Each stop screw on our air slides has a sensor at its tail, and this part fixes it there. The tail has an M10×1 thread, 8 mm long, above a hexagon. The sensor is 6.5 mm in diameter and 44 mm long; its face must rest on the tail's end. Its lamps, 12 mm from the plug end, must stay visible.

A slit plastic collet grips the sensor: 8.8 mm outside, 8 mm long, tapering at 30° to the axis over its last 1.3 mm. Your part has to squeeze it. One holder passes a bracket through a round relief of 7.5 mm radius, so stay inside that. It's tightened with a small spanner. Five per unit; plan for 1,500 a year.

Squeezing the collet takes a thread at one end and a cone at the other, so the holder is a cap nut with a hole through it. Brass hexagon bar turns quickly in this quantity and needs no milling for the spanner; nickel plating finishes it.

A 12 mm hexagon leaves 1 mm of wall over the M10 thread, and its corners, 6.9 mm from the axis, pass the relief. The mouth is opened to 10.2 mm for 1.5 mm to start the thread, which runs to 10 mm deep. Behind it a 9 mm bore guides the collet, then from 14 mm a 30° cone closes it down to a 6.6 mm way for the sensor.

When tight the holder stands 0.5 mm off the screw's hexagon, so the force goes into the collet. At 24 mm long it supports the sensor and leaves 27.5 mm outside, with the lamps in view.

CAD program (FreeCAD, mm):

```python
"""Sensor holder."""

import math
import FreeCAD as App
import Part
from FreeCAD import Vector

TAIL_D = 10
HOLDER_AF = 12
HOLDER_L = 24
HOLDER_MOUTH_D, HOLDER_MOUTH_L, HOLDER_THREAD_L, HOLDER_BORE_D, HOLDER_BORE_L, HOLDER_WAY_D = 10.2, 1.5, 10, 9, 14, 6.6
COLLET_ANGLE = 30


def tan(degrees):
    return math.tan(math.radians(degrees))


def hexagon(across, start, length, bevel=30):
    """A hexagon bar with its corners bevelled at both ends."""
    corners = across / math.cos(math.pi / 6)
    points = [Vector(corners / 2 * math.cos(math.radians(a)), corners / 2 * math.sin(math.radians(a)), start) for a in range(0, 360, 60)]
    bar = Part.Face(Part.makePolygon(points + points[:1])).extrude(Vector(0, 0, length))
    end_r = (across - 0.2) / 2
    wide_r = end_r + length / tan(bevel)
    bar = bar.common(Part.makeCone(end_r, wide_r, length, Vector(0, 0, start)))
    return bar.common(Part.makeCone(wide_r, end_r, length, Vector(0, 0, start)))


HOLDER_CONE_END = HOLDER_BORE_L + (HOLDER_BORE_D - HOLDER_WAY_D) / 2 / tan(COLLET_ANGLE)

holder = hexagon(HOLDER_AF, 0, HOLDER_L)
holder = holder.cut(Part.makeCylinder(HOLDER_MOUTH_D / 2, HOLDER_MOUTH_L))
holder = holder.cut(Part.makeCylinder(TAIL_D / 2, HOLDER_THREAD_L))

bore = Part.makeCylinder(HOLDER_BORE_D / 2, HOLDER_BORE_L)
collet = Part.makeCone(HOLDER_BORE_D / 2, HOLDER_WAY_D / 2, HOLDER_CONE_END - HOLDER_BORE_L, Vector(0, 0, HOLDER_BORE_L))
way = Part.makeCylinder(HOLDER_WAY_D / 2, HOLDER_L - HOLDER_CONE_END, Vector(0, 0, HOLDER_CONE_END))
holder = holder.cut(bore.multiFuse([collet, way]).removeSplitter())

result = holder.removeSplitter()
Part.show(result)
```
